Front shell of a decorative padlock, gold in colour and handled daily; 100,000 a year. It houses the latch. Sizes in mm: x right, y up from the body's centre; z forward from the cover's inner face.

- Cover: 1.4 thick, 26 round, with R3.9 ears at (±7.8, 12.8); four countersunk 2.15 holes at (4.8, 10.3) and on R10 at 0°, 230°, 310°; a 1.4 post for the key at (0, −3.7); rails that face the case's across the bolt; joined permanently.
- Shackle: 3 thick, centred at z 1.7; 5 × 3.2 heel turns 90° about (−8, 12.8); toe on R16.4 reaches 33° down.
- Pivot: 2.1 knurl pressed in from the front, under a 2.6 dome; both ears must match.
- Bolt: 1 thick, same level; bar y 7–9, tail y 3.9–5.7, leg down to (−2, −2.4); slides 2.1 left from a stop at x 2.6.
- Spring: 3 across, x −7 to 0.
- Key: 3 barrel at (0, −3.7); bit 1.6 thick, reach 3.5, enters pointing down.
- Load: bolt 56 N up, pivot 44 N up. Bow pressed shut with 100 N: toe's seat 49 N, pivot 65 N, mostly down. Key at its stop: barrel 120 N sideways, shared by keyhole and post.

Many guides, seats and stops must sit in one thin shell with a polished face, so the case is die cast in zinc and gold plated. The cavity is 3.4 mm deep: the 3.2 mm heel plus 0.2 mm. All of it, shackle openings included, is open to the back, so the die needs no slide.

Side walls are 1.2 mm at the rim, and the front is 1.2 mm under the sunk panel. Ribs guide the bolt with 0.35 mm of play and stop it at x 2.6. Next to the toe, the upper guide merges into the solid block under the ear's stud, which backs it against the 56 N.

Four solid studs, 2 mm across, are cast 1.64 mm long and pressed to 1.2 mm, so the zinc fills the cover's countersinks.

The keyhole tapers to 3.33 mm and guides the barrel through the 2.6 mm depth of front wall and boss. The right dome is cast on, because the toe passes behind it; the left ear has a 2 mm hole for the knurl.

The part in CadQuery (millimetres):

```python
"""Case. Here z starts at the cover's back face, 1.4 mm behind the cover's inner face that the brief measures from."""

from math import atan2, cos, pi, radians, sin, sqrt, tan
import cadquery as cq

BODY_R = 13
EAR_X, EAR_Y, EAR_R, FLANK_R, CROTCH_R = 7.8, 12.8, 3.9, 50, 0.3
BODY_T, PLATE_T, WALL = 6.2, 1.4, 1.2  # body; cover and front wall; side wall and ribs
OUT_DRAFT, IN_DRAFT, PIN_DRAFT, CORNER_R, FLOOR_R = 1.5, 2, 1, 0.4, 0.25
EDGE_R, SMALL_R = 0.4, 0.2
SEAM_Z, MID_Z, CEILING_Z = PLATE_T, BODY_T / 2, BODY_T - PLATE_T
BEAD_OUT_R, BEAD_IN_R, BEAD_H = 12.4, 11.3, 0.5
PANEL_R, STEP_R, PANEL_Z = 10.8, 10.9, BODY_T - 0.2
BOSS_R, BOSS_Z, BOSS_DRAFT, KEY_Y = 6, PANEL_Z + 1.4, 5, -3.7
KEYHOLE_D, SLOT_W, SLOT_L, WAIST_R = 3.6, 2.5, 4.3, 0.8
KEYHOLE_DRAFT = 3  # its throat guides the barrel as closely as the post does, and shares the load
DOME_X, DOME_D, DOME_H = 8, 2.6, 0.8
RECESS_D, RECESS_MOUTH_D, RECESS_Z = 3, 3.5, BODY_T - 0.3
PIVOT = (-DOME_X, EAR_Y)
PLAY = 0.35  # room for the scatter of two processes together
SHACKLE_D = 3
SHACKLE_R = 8.4
EYE_R = 2.5
TOE_R = DOME_X + SHACKLE_R
TOE_ANGLE = 33
BARREL_D = 3
BIT_R = 3.5
BOLT_T = 1
BAR_Y0, BAR_Y1 = 7, 9
NOSE_X = 7
LEG_X0 = 0
LEG_X1 = 2.6
RAMP_ANGLE, RAMP_R = 55, BARREL_D / 2 + 0.25  # slope of the ramp on the bolt's leg, and its distance from the key's axis
STROKE = (BIT_R - RAMP_R) / sin(radians(RAMP_ANGLE))
TRAVEL = STROKE + 0.4  # to the back stop, which the key never reaches
TANG_W = 1.8
TANG_L = 8.3
SPRING_L = 7
SPRING_X, SPRING_Y = LEG_X0 - SPRING_L, 4.8
GUIDE_X, GUIDE_T = -1.5, 1  # the upper guide's free end and thickness
EAR_BLOCK_X, SEAT_R, SEAT_Y = 2, 13.6, 4.4  # where the block under the ear's stud and the toe's seat begin
RAILS = [(3.4, (BAR_Y0 + BAR_Y1) / 2, BAR_Y1 - BAR_Y0), (SPRING_X - WALL / 2, SPRING_Y, TANG_W)]  # x, y, width of the bolt there
FOOT_RAIL, FOOT_RAIL_L = (-1, 0.9), 3.6
RAIL_H = (CEILING_Z - SEAM_Z - BOLT_T - PLAY) / 2
PIVOT_HOLE_D = 2
STUD_D = 2
TAIL_Z = 0.2
TAIL_PLAY = 0.15
STUD_HEAD_D, STUD_HOLE_D, SINK_H = 2.7, STUD_D + TAIL_PLAY, 0.9  # a stud's upset head; its hole in the cover, and the countersink's depth
STUD_R, STUD_ANGLES, STUD_BOSS_D, EAR_STUD = 10, (0, 230, 310), 2.8, (4.8, 10.3)
STUDS = [EAR_STUD, *((STUD_R * cos(radians(a)), STUD_R * sin(radians(a))) for a in STUD_ANGLES)]
ROOT = 1  # straight length of a drafted piece behind its start


def patch(x0, x1, y0, y1):
    return cq.Face.makePlane(y1 - y0, x1 - x0, cq.Vector((x0 + x1) / 2, (y0 + y1) / 2, 0))


def disc(radius, x, y):
    return cq.Face.makeFromWires(cq.Wire.makeCircle(radius, cq.Vector(x, y, 0), cq.Vector(0, 0, 1)))


def longest(wires):
    return max(wires, key=lambda wire: wire.Length())


def prism(plan, start, end):
    base = plan.translate(cq.Vector(0, 0, start))
    return cq.Workplane(obj=cq.Solid.extrudeLinear(base, [], cq.Vector(0, 0, end - start)))


def drafted(plan, start, end, angle):
    """Extrudes a plan from one level to another; it narrows on the way by the draft angle.

    The drafted sides are one long chamfer, and a straight root stays behind the start.
    """
    height = abs(end - start)
    root, tip = (start - ROOT, ">Z") if end > start else (start + ROOT, "<Z")
    return prism(plan, root, end).faces(tip).edges().chamfer(height, height * tan(radians(angle)))


def cone(low_r, high_r, height, place):
    return cq.Workplane(obj=cq.Solid.makeCone(low_r, high_r, height, cq.Vector(*place)))


def rims(part, radius):
    return part.edges("%CIRCLE").filter(lambda edge: abs(edge.radius() - radius) < 1e-6)


def outline():
    """The round body with two ears, whose flanks blend into it."""
    ear = cq.Vector(EAR_X, EAR_Y)
    way = ear.normalized()

    def blend(radius, side):
        """Where an arc between the body and the ear touches them."""
        to_body, to_ear = BODY_R + radius, EAR_R + radius
        along = (to_body**2 - to_ear**2 + ear.Length**2) / (2 * ear.Length)
        centre = way * along + cq.Vector(way.y, -way.x) * (side * sqrt(to_body**2 - along**2))
        low, high = centre * (BODY_R / to_body), ear + (centre - ear) * (EAR_R / to_ear)
        return (low.x, low.y), (high.x, high.y)

    def left(point):
        return (-point[0], point[1])

    low, high = blend(FLANK_R, 1)
    crotch_low, crotch_high = blend(CROTCH_R, -1)
    tip = (EAR_X + way.x * EAR_R, EAR_Y + way.y * EAR_R)
    return (
        cq.Workplane("XY")
        .moveTo(*left(low))
        .threePointArc((0, -BODY_R), low)
        .tangentArcPoint(high, relative=False)
        .threePointArc(tip, crotch_high)
        .tangentArcPoint(crotch_low, relative=False)
        .threePointArc((0, BODY_R), left(crotch_low))
        .tangentArcPoint(left(crotch_high), relative=False)
        .threePointArc(left(tip), left(high))
        .tangentArcPoint(left(low), relative=False)
        .close()
        .val()
    )


def keyhole():
    hole_r, slot_r = KEYHOLE_D / 2, SLOT_W / 2
    waist_x = slot_r + WAIST_R
    waist_y = -sqrt((hole_r + WAIST_R) ** 2 - waist_x**2)
    share = hole_r / (hole_r + WAIST_R)
    x, y = waist_x * share, waist_y * share  # where the waist touches the round hole
    return (
        cq.Workplane("XY", origin=(0, KEY_Y, 0))
        .moveTo(-slot_r, slot_r - SLOT_L)
        .threePointArc((0, -SLOT_L), (slot_r, slot_r - SLOT_L))
        .lineTo(slot_r, waist_y)
        .tangentArcPoint((x, y), relative=False)
        .threePointArc((0, hole_r), (-x, y))
        .tangentArcPoint((-slot_r, waist_y), relative=False)
        .close()
        .val()
    )


def rails(extra):
    """Rails across the bolt's bar, tail and foot; the tail's rail completes the spring's seat."""
    sizes = [(x, y, WALL, width + extra) for x, y, width in RAILS]
    sizes.append((*FOOT_RAIL, FOOT_RAIL_L, WALL))
    return [
        cq.Workplane("XY", origin=(x, y, 0))
        .rect(length - 2 * CORNER_R, width - 2 * CORNER_R)
        .offset2D(CORNER_R)
        .val()
        for x, y, length, width in sizes
    ]


def dome():
    """The head in each ear."""
    radius = ((DOME_D / 2) ** 2 + DOME_H**2) / (2 * DOME_H)
    half = atan2(DOME_H, DOME_D / 2)
    return (
        cq.Workplane("XZ")
        .lineTo(DOME_D / 2, 0)
        .threePointArc((radius * sin(half), DOME_H - radius * (1 - cos(half))), (0, DOME_H))
        .close()
        .revolve(360, (0, 0, 0), (0, 1, 0))
    )


def upset_stud():
    """A solid stud as set: pressed shorter, until it fills the cover's countersink."""
    return (
        cq.Workplane("XZ")
        .polyline([(0, TAIL_Z), (STUD_HEAD_D / 2, TAIL_Z), (STUD_HOLE_D / 2, SINK_H), (STUD_D / 2, SEAM_Z), (0, SEAM_Z)])
        .close()
        .revolve(360, (0, 0, 0), (0, 1, 0))
    )


def cast_stud():
    """The stud as cast: a drafted pin of the same volume, which stands proud of the cover."""
    slope = tan(radians(OUT_DRAFT))
    tip_r = ((STUD_D / 2) ** 3 - 3 * slope * upset_stud().val().Volume() / pi) ** (1 / 3)
    length = (STUD_D / 2 - tip_r) / slope
    return cone(tip_r, STUD_D / 2, length, (0, 0, SEAM_Z - length))


def room():
    """The hollow of the case, with the openings for the shackle."""
    lean = (MID_Z - SEAM_Z) * tan(radians(IN_DRAFT))  # the draft, at the level of the bolt
    far, top, channel = 1.5 * BODY_R, EAR_Y + EAR_R + WALL, SHACKLE_D / 2 + PLAY
    upper_y, lower_y, slot = BAR_Y1 + PLAY / 2 + lean, BAR_Y0 - PLAY / 2 - lean, (TANG_W + PLAY) / 2 + lean
    back_x, heel_y = LEG_X0 - TANG_L - TRAVEL - lean, EAR_Y - (SHACKLE_R + SHACKLE_D / 2 - DOME_X) - lean
    up = cq.Vector(0, 0, 1)
    seat = cq.Location(cq.Vector(*PIVOT, 0), up, -TOE_ANGLE) * cq.Location(cq.Vector(0, -lean, 0))
    toe_way = (
        disc(TOE_R + channel, *PIVOT)
        .cut(disc(TOE_R - channel, *PIVOT))
        .intersect(patch(0, far, 0, far).moved(seat))
        .fuse(patch(SHACKLE_R, SHACKLE_R + channel, EAR_Y, top))
        .clean()
    )
    plan = prism(outline().offset2D(-WALL)[0], -1, 0).faces(">Z").val()
    plan = plan.cut(
        patch(GUIDE_X, SHACKLE_R, upper_y, upper_y + GUIDE_T),  # upper guide
        patch(EAR_BLOCK_X, SHACKLE_R, upper_y, far),  # block under the ear's stud
        patch(-DOME_X, 0, EAR_Y, far),  # wall round the heel
        patch(LEG_X1 + lean, NOSE_X, SEAT_Y, lower_y),  # front stop, and lower guide right up to the toe
        patch(NOSE_X, far, lower_y - WALL, lower_y),  # rib behind the toe: the bow cannot spread off the bolt
        patch(-far, SPRING_X - lean, SPRING_Y - slot - WALL, SPRING_Y + slot + WALL),  # spring's seat
        patch(SEAT_R, 2 * far, -WALL, 0).moved(seat),  # toe's seat
    ).clean()
    plan = plan.fuse(patch(back_x, 0, SPRING_Y - slot, SPRING_Y + slot)).clean()  # the tail's guide and back stop
    stud_boss = cq.Face.makeFromWires(
        cq.Workplane("XY")
        .center(BODY_R, 0)
        .slot2D(2 * (BODY_R - STUD_R) + STUD_BOSS_D, STUD_BOSS_D)
        .val()
    )
    plan = plan.cut(*(stud_boss.moved(cq.Location(cq.Vector(0, 0, 0), up, angle)) for angle in STUD_ANGLES)).clean()
    plan = plan.fuse(disc(EYE_R + PLAY, *PIVOT)).clean()
    plan = plan.fuse(patch(-BODY_R, channel - SHACKLE_R, heel_y, top)).clean()  # the open shackle stops on this slot's end
    plan = plan.fuse(*toe_way.Faces()).clean()
    border = longest(plan.Wires())
    for amount in (-CORNER_R, 2 * CORNER_R, -CORNER_R):  # rounds every corner
        plan = cq.Face.makeFromWires(longest(border.offset2D(amount))).clean()
        border = longest(plan.Wires())
    return drafted(border, SEAM_Z, CEILING_Z, IN_DRAFT).faces(">Z").edges().fillet(FLOOR_R)


staked = True

case = (
    drafted(outline(), SEAM_Z, BODY_T, OUT_DRAFT)
    .cut(cq.Workplane("XY").box(4 * BODY_R, 4 * BODY_R, SEAM_Z, centered=(True, True, False)))
    .faces(">Z")
    .edges()
    .fillet(EDGE_R)
)
case = case.cut(cone(PANEL_R, STEP_R, BODY_T - PANEL_Z, (0, 0, PANEL_Z)))  # sunk panel, a step inside the bead
bead = (
    cq.Workplane("XZ")
    .moveTo(BEAD_IN_R, BODY_T)
    .threePointArc(((BEAD_IN_R + BEAD_OUT_R) / 2, BODY_T + BEAD_H), (BEAD_OUT_R, BODY_T))
    .close()
    .revolve(360, (0, 0, 0), (0, 1, 0))
)
case = case.union(bead)
boss_top_r = BOSS_R - (BOSS_Z - PANEL_Z) * tan(radians(BOSS_DRAFT))
case = case.union(cone(BOSS_R, boss_top_r, BOSS_Z - PANEL_Z, (0, KEY_Y, PANEL_Z)))  # boss
case = rims(case, BOSS_R).fillet(SMALL_R)
case = case.cut(room())
case = case.cut(drafted(keyhole(), BOSS_Z, CEILING_Z, KEYHOLE_DRAFT))
case = case.faces(">Z").edges().fillet(EDGE_R)
for x in (-DOME_X, DOME_X):
    case = case.cut(cone(RECESS_D / 2, RECESS_MOUTH_D / 2, BODY_T - RECESS_Z, (x, EAR_Y, RECESS_Z)))
case = rims(case, RECESS_MOUTH_D / 2).fillet(SMALL_R)
case = case.union(dome().translate((DOME_X, EAR_Y, RECESS_Z)))  # the right head is cast on: the toe passes behind it
pivot_h = RECESS_Z - CEILING_Z
pivot_top_r = PIVOT_HOLE_D / 2 + pivot_h * tan(radians(PIN_DRAFT))
case = case.cut(cone(PIVOT_HOLE_D / 2, pivot_top_r, pivot_h, (*PIVOT, CEILING_Z)))
for rail in rails(WALL):
    case = case.union(drafted(rail, CEILING_Z, CEILING_Z - RAIL_H, IN_DRAFT))
stud = upset_stud() if staked else cast_stud()
for x, y in STUDS:
    case = case.union(stud.translate((x, y, 0)))

result = case
```
